Between a small air piston and its rod's shoulder goes one disc that shuts in a magnet and carries a rubber bumper. Heights are from its underside.
- Below: the piston's 13.8 mm hub, with a ring magnet 24 × 14 round it and an O-ring in its top.
- Through the middle: the rod's 8 mm neck, with a 0.5 mm fillet under a 12 mm shoulder. The piston's thread clamps the disc against this shoulder.
- Above: a rubber ring 20.6 × 12 × 2.5, whose free face must lie at height 4.5. It needs a seat that grips it.
- Outside: a 25 mm bore, which the disc must not touch.
- The magnet must still work switches outside the cylinder.
- Load: 491 N up into the shoulder at 10 bar.
- 1,500 a year.

A steel disc here would draw the magnet's field away from the switches. Brass C360 does not, and it turns quickly and cleanly from bar.

The bumper's thickness puts its seat at height 2. The disc is 3 mm thick, so a rim 1 mm high surrounds the rubber. The recess is 20 mm wide at its mouth and 20.4 mm at its floor, and the oversize ring locks itself under the edge.

The hole is 8.1 mm. A 0.5 mm chamfer at its top clears the fillet under the rod's shoulder, so the flat faces meet. They share about 36 mm², and 491 N gives 14 MPa there.

Outside, the disc measures 24.4 mm. That covers the 24 mm magnet and leaves 0.3 mm to the bore all round.

CAD program (CadQuery, mm):

```python
"""Magnet spacer 25."""

import cadquery as cq

EDGE = 0.3  # broken edge
CHAMFER = 0.5
SPACER_T, SPACER_PLAY, STUB_PLAY = 3, 0.6, 0.1
BUMPER_SEAT = 1
BUMPER_BARB = 0.2
stub, bumper = 8, 20
bore = 25

# Shuts the magnet in and carries the upper bumper
outside, hole, recess, floor = (bore - SPACER_PLAY) / 2, (stub + STUB_PLAY) / 2, bumper / 2, SPACER_T - BUMPER_SEAT
spacer = (
    cq.Workplane("XZ")
    .polyline([
        (hole, 0), (outside - EDGE, 0), (outside, EDGE), (outside, SPACER_T - EDGE), (outside - EDGE, SPACER_T),
        (recess + EDGE, SPACER_T), (recess, SPACER_T - EDGE), (recess + BUMPER_BARB, floor),
        (hole + CHAMFER, floor), (hole, floor - CHAMFER),
    ])
    .close()
    .revolve(360, (0, 0, 0), (0, 1, 0))
)

result = spacer
```
